Spring fingers in a charging dock press on this contact at the front of a pallet truck and pass 20 A. It lies in a slot of a plastic block: 8.4 mm high, 11 mm deep, with round ends whose centres are 88 mm apart. The contact must stand about 1 mm out of the block, so that the fingers touch it before the plastic. From behind, two terminals reach it through the slot's floor, 18 mm either side of the middle, each with a 4.5 mm bore. The fingers slide a little at every docking. There are two contacts in a truck, 600 a year in all.

A plain rectangle does the job, so the contact is sawn from flat brass C360, 8 x 12 mm, and tumbled. Brass conducts well, taps cleanly and doesn't rust where the fingers rub any coating away.

It is 88 mm long. With square ends it just fits between the centres of the slot's round ends, so the stock needs no shaping. At 8 mm high it has 0.2 mm of play above and below. Its depth of 12 mm in an 11 mm slot gives the 1 mm that stands out.

Two M4 threads, 7 mm deep, are tapped from behind at 18 mm from the middle. They are blind: the drill stops about 3 mm short of the front, so the contact face stays whole and the fingers have no edge to catch.

The model, in CadQuery:

```python
"""Charging bar. It lies on its back: z = 0 is the face on the slot's floor, and z points out of the block."""

import cadquery as cq

BAR_L = 88
BAR_H = 8
BAR_D = 12
BAR_SCREWS_X = (-18, 18)
PITCH = {3: 0.5, 4: 0.7, 5: 0.8, 6: 1, 8: 1.25}
BAR_THREAD = 7


def blind_threads(places, m, depth):
    """Tapped holes into the faces at these places; the drill goes three pitches deeper."""
    points = cq.Workplane("XY").pushPoints(places)
    thread = points.circle(m / 2).extrude(depth)
    drill = points.circle((m - PITCH[m]) / 2).extrude(depth + 3 * PITCH[m])
    return thread.union(drill)


bar = (
    cq.Workplane("XY")
    .box(BAR_L, BAR_H, BAR_D, centered=(True, True, False))
    .cut(blind_threads([(x, 0) for x in BAR_SCREWS_X], 4, BAR_THREAD))
)

result = bar
```
